Both aerials of a quadcopter are carried at its tail by this part, which fits on two posts 6 mm in diameter and 35 mm tall, standing 11.5 mm either side of the datum on the deck. The video aerial, 11 g and about 150 mm long, screws to a 1/4-36 socket with an 8 mm hexagon, and should stand upright when the craft cruises 30 degrees nose-down. The control aerial is a 4 mm bar, 146 mm across, with a feed block 11.8 mm wide at its middle; it must push in by hand from behind and stay below the propellers, whose blades pass 23 mm above the deck. No tools should be needed to fit the part to its posts, and 1,000 are wanted each year.

Slit sleeves, rear-facing clips and a leaning socket seat would need a mould with several slides, so I print the part in nylon powder. PA12 is also springy enough to grip.

Two sleeves of 5.9 mm bore slide over the 6 mm posts. A 1 mm slit lets each one open by the missing 0.1 mm, and a small cone at the foot starts it.

Between two 2 mm webs, a plate leans back 30 degrees, so the video aerial is upright in cruise. Its 6.5 mm hole takes the socket, and a hexagon pocket 2 mm deep stops the socket from turning as the aerial is screwed on.

The control aerial lies 6.5 mm above the deck, over 14 mm below the blades. Its clips have a 4.1 mm bore. Only the outer 7 mm of each narrows to a 3.4 mm mouth, which keeps the push light. The gap between the clips takes the feed block. Two pierced side wings each carry an eye for a cable tie. The craft's ties are 2.5 mm wide and 1 mm thick, or 2.7 mm across the corners, so a 2.2 mm hole, the usual clearance for M2, would be 0.5 mm too small. The eyes' holes are therefore 3 mm, which still leaves 1.1 mm of wall round them.

The part in FreeCAD (millimetres):

```python
"""Tail holder. Carries both aerials."""

import math

import FreeCAD as App
import Part
from FreeCAD import Vector

STANDOFF_L = 35
TIE_HOLE = 3  # passes a cable tie of 2.5 x 1, which is 2.7 across the corners
REAR_POST = (11.5, 101)
STANDOFF_D = 6
SLEEVE_BORE, SLEEVE_D, SLEEVE_SLIT = STANDOFF_D - 0.1, 8.3, 1  # the slit lets a sleeve spring on to its standoff
WING_Z, WING_T, WING_EYE = 17.7, 3.3, (22.5, 1)
WING = [(13, 3.8, 0.5), (13, -22, 0.5), (15, -22, 1), (25.8, -2, 3), (25.8, 3.8, 2.8)]
WING_WINDOWS = [[(16, 2, 0.4), (16, -2.5, 0.4), (19.5, 2, 0.4)], [(15.8, -5.5, 0.4), (15.8, -15, 0.4), (21.5, -3.5, 0.4), (19.5, -1.5, 0.4)]]
WEB_X, WEB_T = 7, 2
WEB = [(1, 0, 0.3), (6, 0, 1), (18.5, 4, 0.5), (18.5, 9, 1), (16.4, 15.6, 0.5), (4.2, 22.6, 0.5), (1, 22.6, 0.5)]
AERIAL_AT = (10.3, 19)
AERIAL_LEAN = 30
MOUNT_T = 2.5
SMA_HOLE = 6.5
SMA_AF = 8
SMA_HEXAGON = 2
DIPOLE_AT = (20.5, 6.5)
DIPOLE_BAR = 4
CLIP_L = 48
CLIP_D = 6.6
CLIP_MOUTH, BARB_L = 3.4, 7  # only the clips' outer ends catch, so that 25 N pushes the dipole in
X, Z = Vector(1, 0, 0), Vector(0, 0, 1)


def outline(corners):
    """A closed outline with a radius at each corner."""
    points = [Vector(x, y, 0) for x, y, _ in corners]
    arcs = []
    for i, (_, _, radius) in enumerate(corners):
        corner = points[i]
        back = (points[i - 1] - corner).normalize()
        ahead = (points[(i + 1) % len(points)] - corner).normalize()
        half_angle = back.getAngle(ahead) / 2
        setback = radius / math.tan(half_angle)
        middle = corner + (back + ahead).normalize() * (radius / math.sin(half_angle) - radius)
        arcs.append((corner + back * setback, middle, corner + ahead * setback))
    edges = []
    for i, arc in enumerate(arcs):
        edges.append(Part.Arc(*arc).toShape())
        edges.append(Part.LineSegment(arc[2], arcs[(i + 1) % len(arcs)][0]).toShape())
    return Part.Face(Part.Wire(edges))


def prism(points, direction):
    """A straight prism on a polygon."""
    return Part.Face(Part.makePolygon(points + points[:1])).extrude(direction)


mount = App.Placement(Vector(0, *AERIAL_AT), App.Rotation(X, -AERIAL_LEAN))
y, z = DIPOLE_AT
post = Vector(REAR_POST[0], 0, 0)

sleeve = Part.makeCylinder(SLEEVE_D / 2, STANDOFF_L, post)

wing = outline(WING).extrude(Z * WING_T)
for window in WING_WINDOWS:
    wing = wing.cut(outline(window).extrude(Z * WING_T))
wing.translate(Z * WING_Z)
eye = Vector(*WING_EYE, WING_Z)  # an eye for a cable tie
wing = wing.fuse(Part.makeCylinder(2.6, WING_T + 1, eye))
wing = wing.cut(Part.makeCylinder(TIE_HOLE / 2, WING_T + 1, eye))

web = outline(WEB).extrude(Z * WEB_T)
web.Placement = App.Placement(Vector(WEB_X, 0, 0), App.Rotation(Vector(1, 1, 1), 120))

# the stay of the dipole's clip
stay = prism([
    Vector(REAR_POST[0], 2, z - 1),
    Vector(REAR_POST[0] + 3, 2, z - 1),
    Vector(CLIP_L / 2 - 1, y - 2, z - 1),
    Vector(CLIP_L / 2 - 4, y - 2, z - 1),
], Z * 2)
clip = Part.makeCylinder(CLIP_D / 2, CLIP_L / 2 - WEB_X + 1, Vector(WEB_X - 1, y, z), X)
side = sleeve.fuse([wing, web, stay, clip]).removeSplitter()

side = side.cut(Part.makeCylinder(DIPOLE_BAR / 2 + 0.05, CLIP_L, Vector(0, y, z), X))
mouth = [(0, CLIP_MOUTH / 2), (0, -CLIP_MOUTH / 2), (1.8, -CLIP_MOUTH / 2), (3.6, -2.4), (3.6, 2.4), (1.8, CLIP_MOUTH / 2)]
side = side.cut(prism([Vector(0, y + dy, z + dz) for dy, dz in mouth], X * CLIP_L))
side = side.cut(Part.makeBox(CLIP_L / 2 - BARB_L, CLIP_D, DIPOLE_BAR, Vector(0, y, z - DIPOLE_BAR / 2)))

side = side.cut(Part.makeCylinder(SLEEVE_BORE / 2, STANDOFF_L, post))
side = side.cut(Part.makeBox(SLEEVE_SLIT, SLEEVE_D, STANDOFF_L, post - Vector(SLEEVE_SLIT / 2, SLEEVE_D, 0)))
side = side.cut(Part.makeCone(SLEEVE_BORE / 2 + 0.4, SLEEVE_BORE / 2, 0.8, post))  # lead-in

width, depth = 2 * WEB_X + 1, MOUNT_T + SMA_HEXAGON
plate = Part.makeBox(width, 13, depth, Vector(-width / 2, -13 / 2, -depth))
plate = plate.cut(Part.makeCylinder(SMA_HOLE / 2, depth, Vector(0, 0, -depth)))
radius = (SMA_AF / 2 + 0.1) / math.cos(math.radians(30))
hexagon = [
    Vector(radius * math.cos(math.radians(a)), radius * math.sin(math.radians(a)), -depth)
    for a in range(0, 360, 60)
]
plate = plate.cut(prism(hexagon, Z * SMA_HEXAGON))
plate = plate.transformed(mount.toMatrix())

result = plate.fuse([side, side.mirror(Vector(0, 0, 0), X)]).removeSplitter()
Part.show(result)
```
